This part closes the back of a robot hand's palm; 1,000 are needed a year. Measure x from the wrist's forearm face toward the fingers, y toward the little finger, and z from the underside of the hand's metal frame, negative to the back. The frame is 5 mm thick, carries all working loads and has 2.4 mm holes at (38, -11.5), (41, 27), (126, -23.5) and (126, 22.5). A palm shell meets this part at z = 0; its bosses take the four 2.2 x 13 mm tapping screws, with 4.2 mm heads, that come through this part and the frame. At x = 19 it must run flush into a round wrist of 47 mm diameter. Rocking servos reach down to z = -17.3. At x = 135 four knuckles pass out at y = -35.1, -12.5, 11.2 and 35: each is 14 mm wide near the frame, with a crank 7.9 mm wide down to z = -15.3. The thumb needs the edge beyond y = -36 free from x = 49 to 65, down to z = -7.5. Use is indoors, with knocks from handling.

The frame takes the loads, so I need a light, tough cover with a sculpted form. PC-ABS, injection moulded with a 1.7 mm wall, gives that at 1,000 a year. The section starts as a half round of 47 mm at the wrist and grows to a full, squarish one 91.5 mm wide, which makes room for the outer servos.

Four bosses stand on the frame's underside. The screws enter from the back through deep recesses and clamp only 1.5 mm of plastic against the frame, so the palm side shows no screws. Each knuckle gets a stepped window, wide at the frame and narrow for the crank, 16.5 mm deep in all. The thumb's relief goes down to z = -8. All these openings run out at the parting face, so the mould needs no slides; their edges lean at least 3° where its halves shut on each other.

The model, in CadQuery:

```python
"""Back shell."""

import math
import cadquery as cq

DRAFT = math.tan(math.radians(1))
SHUT_OFF = math.tan(math.radians(3))  # the edges of a cover's openings, where the halves of its mould meet
TAPPING_CLEAR = 2.4
TAPPING_HEAD = 4.6
RING_L = 16
STEP_L = 3
NECK_X = RING_L + STEP_L
PALM_END, PALM_EDGE, PALM_WALL = 135, 4, 1.7
PALM = [
    (NECK_X - 0.5, -23.5, 23.5, -23.5, 23.5, (2, 2), 0),
    (23, -25.5, 24, -23.5, 23.5, (2, 2), 0),
    (27, -30.5, 25, -23, 23.5, (2, 2.2), 0),
    (31, -35.5, 27.5, -23, 23, (2.1, 2.5), 0),
    (36, -39, 32, -22.5, 22, (2.4, 3), 0),
    (42, -41.5, 36.5, -22, 20, (2.8, 3.6), 0),
    (50, -43, 40.5, -22, 18, (3.4, 4.3), 0),
    (60, -43.5, 43, -22, 17, (3.8, 4.8), 0),
    (75, -43.5, 44.5, -22, 16, (4, 5), 0),
    (100, -44, 45.5, -22.5, 16, (4.2, 5.6), 0),
    (120, -45, 46.5, -22.5, 16, (4.5, 6), 0),
    (PALM_END, -45, 46.5, -22.5, 16, (4.5, 6), 0),
]
WELL_X = (45.3, 77)
SHELL_SCREWS = [(38, -11.5), (41, 27), (126, -23.5), (126, 22.5)]
BACK_BOSS_D, BOSS_SEAT, BOSS_FLOOR = 6.8, 0.5, 1.5
KNUCKLE_WINDOW = 16.5
FINGERS = {"index": (144.5, -35.5, -2.5, 54, "Medium"), "middle": (143.5, -12.5, 0, 60, "Long"), "ring": (143.5, 11.5, 2, 60, "Medium"), "little": (140.5, 35.5, 5, 60, "Short")}
LUG_HALF = 3.95
CORE_HALF = 7


def belt(workplane, circles):
    """The outline of a belt laid anticlockwise round corners (u, v) and circles (u, v, r)."""
    circles = [(complex(*c[:2]), c[2] if len(c) > 2 else 0) for c in circles]
    runs = []
    for (a, ra), (b, rb) in zip(circles, circles[1:] + circles[:1]):
        angle = math.atan2((b - a).imag, (b - a).real) - math.acos((ra - rb) / abs(b - a))
        out = complex(math.cos(angle), math.sin(angle))
        runs.append((a + ra * out, b + rb * out))
    start = runs[0][0]
    outline = workplane.moveTo(start.real, start.imag)
    for (_, b), (c, _) in zip(runs, runs[1:] + runs[:1]):
        outline = outline.lineTo(b.real, b.imag)
        if abs(c - b) > 1e-6:
            outline = outline.tangentArcPoint((c.real, c.imag), relative=False)
    return outline.close()


def tapers(z, way, d, length, draft):
    """Drafted bosses or core pins at the shell's screws, which grow along the way (1 is up, -1 is down) if the draft is positive."""
    cone = cq.Solid.makeCone(d / 2, d / 2 + draft * length, length, cq.Vector(0, 0, z), cq.Vector(0, 0, way))
    return cq.Workplane("XY").pushPoints(SHELL_SCREWS).eachpoint(lambda loc: cone.moved(loc))


def section(x, y0, y1, z0, z1, n, mid, slope, count):
    """The lower outline across X at x: y0 to y1 wide at height mid, down to z0, n full; it leans in by the draft."""
    y, half = (y0 + y1) / 2, (y1 - y0) / 2
    high, power = z0 - mid, n[1]
    lean = min(slope * abs(high), 0.6 * half)
    turns = [k * math.pi / 400 for k in range(401)]
    rise = [math.sin(t) ** (2 / power) if 0 < k < 400 else 0 for k, t in enumerate(turns)]
    fine = [cq.Vector(x, y + (half - lean * r) * math.copysign(abs(math.cos(t)) ** (2 / power), math.cos(t)), mid + high * r) for t, r in zip(turns, rise)]
    run = [0]
    for a, b in zip(fine, fine[1:]):
        run.append(run[-1] + (b - a).Length)
    points, i = [fine[0]], 0
    for k in range(1, count):
        s = run[-1] * k / count
        while run[i + 1] <= s:
            i += 1
        points.append(fine[i] + (fine[i + 1] - fine[i]) * ((s - run[i]) / (run[i + 1] - run[i])))
    points.append(fine[-1])
    ways = [cq.Vector(0, -lean, way * high).normalized() * (run[-1] / count) for way in (1, -1)]
    curve = cq.Edge.makeSpline(points, tangents=ways, parameters=list(range(count + 1)), scale=False)
    return cq.Wire.assembleEdges([curve, cq.Edge.makeLine(points[-1], points[0])])


def rounded(row, depth):
    """Rows that close the far end over depth: flat, with an edge of that radius."""
    x, y0, y1, z0, z1, n, mid = row
    rows = []
    for f in (1, 0.99, 0.97, 0.93, 0.87, 0.8, 0.7, 0.6, 0.5, 0.4, 0.3, 0.2, 0.12):
        edge = depth * (1 - f)
        rows.append((x - depth * (1 - math.sqrt(1 - f * f)), y0 + edge, y1 - edge, z0 + edge, z1 - edge, n, mid))
    return rows


def even(rows, count):
    """Rows at even steps, on curves that pass through the given ones and never overshoot them."""
    flat = [(*r[:5], *r[5], r[6]) for r in rows]
    steps = [math.hypot(b[0] - a[0], max(abs(v - u) for u, v in zip(a[1:5], b[1:5]))) for a, b in zip(flat, flat[1:])]
    rates = [[(v - u) / h for u, v in zip(a, b)] for a, b, h in zip(flat, flat[1:], steps)]
    slopes = [rates[0], *([2 * p * q / (p + q) if p * q > 0 else 0 for p, q in zip(a, b)] for a, b in zip(rates, rates[1:])), rates[-1]]
    out = []
    for i in range(count):
        s, k = i * sum(steps) / (count - 1), 0
        while k < len(steps) - 1 and s > steps[k]:
            s, k = s - steps[k], k + 1
        t, h = s / steps[k], steps[k]
        r = [(1 + 2 * t) * (1 - t) ** 2 * a + t * (1 - t) ** 2 * h * p + t * t * (3 - 2 * t) * b + t * t * (t - 1) * h * q for a, b, p, q in zip(flat[k], flat[k + 1], slopes[k], slopes[k + 1])]
        out.append((*r[:5], (r[5], r[6]), r[7]))
    return out


def steepness(rows, k, i):
    a, b = rows[max(k - 1, 0)], rows[min(k + 1, len(rows) - 1)]
    return math.hypot(1, (b[i] - a[i]) / (b[0] - a[0]))


def body(rows, wall, edge, sections, points):
    """The lower half of a smooth solid along X through rows. With a wall: the room inside, open at the start."""
    if wall:
        rows = [(r[0] - (k == 0) - wall * (k == len(rows) - 1), *(r[i] + wall * steepness(rows, k, i) * (1 if i % 2 else -1) for i in range(1, 5)), *r[5:]) for k, r in enumerate(rows)]
    rows = rows[:-1] + rounded(rows[-1], edge - wall)
    rows = [(*r[:6], r[6] + bool(wall)) for r in even(rows, sections)]
    steep = [min(max(steepness(rows, k, 1), steepness(rows, k, 2)), 4) for k in range(len(rows))]
    return cq.Solid.makeLoft([section(*r, 1.5 * DRAFT * s, points) for r, s in zip(rows, steep)])


def palm_body(wall=0):
    """The back half of the palm, with draft on its two ends."""
    neck, end, high = NECK_X + 0.1 - 0.9 * wall, PALM_END - 0.15 - wall, -26
    ends = (
        cq.Workplane("XZ")
        .polyline([(neck, 2), (end, 2), (end - 36 * DRAFT, high), (neck + 18 * DRAFT, high)])
        .close()
        .extrude(60, both=True)
    )
    return cq.Workplane(obj=body(PALM, wall, PALM_EDGE, 44, 20)).intersect(ends)


def palm_skin():
    return palm_body().cut(tapers(-BOSS_FLOOR, -1, TAPPING_HEAD, 25, 0.6 * DRAFT))


def palm_hollow():
    hollow = (
        palm_body(PALM_WALL)
        .cut(tapers(BOSS_SEAT, -1, BACK_BOSS_D, 25, 0.6 * DRAFT))
        .union(tapers(-2, 1, TAPPING_CLEAR, 2.8, DRAFT))
    )
    relief = [(WELL_X[0], 0.5), (WELL_X[0] + 3.5, -5, 3), (WELL_X[1] - 12, -5, 3), (WELL_X[1] - 2, 0.5)]
    hollow = hollow.union(belt(cq.Workplane("XZ", origin=(0, -36, 0)), relief).extrude(12))

    flank = [(CORE_HALF + 0.4 + 7.5 * SHUT_OFF, -0.5), (CORE_HALF + 0.4, 7), (LUG_HALF + 1.2, 9), (LUG_HALF - 0.4, KNUCKLE_WINDOW - 1, 1)]
    outline = [*flank, *((-y, *rest) for y, *rest in reversed(flank))]
    window = belt(cq.Workplane("YZ"), outline).extrude(4.5, both=True).rotate((0, 0, 0), (1, 0, 0), 180)
    for x, y, splay, *_ in FINGERS.values():
        hollow = hollow.union(
            window.translate((PALM_END - x, 0, 0)).rotate((0, 0, 0), (0, 0, 1), splay).translate((x, y, 0))
        )
    return hollow


skin = palm_skin()
hollow = palm_hollow()
cover = skin.cut(hollow)

result = cover
```
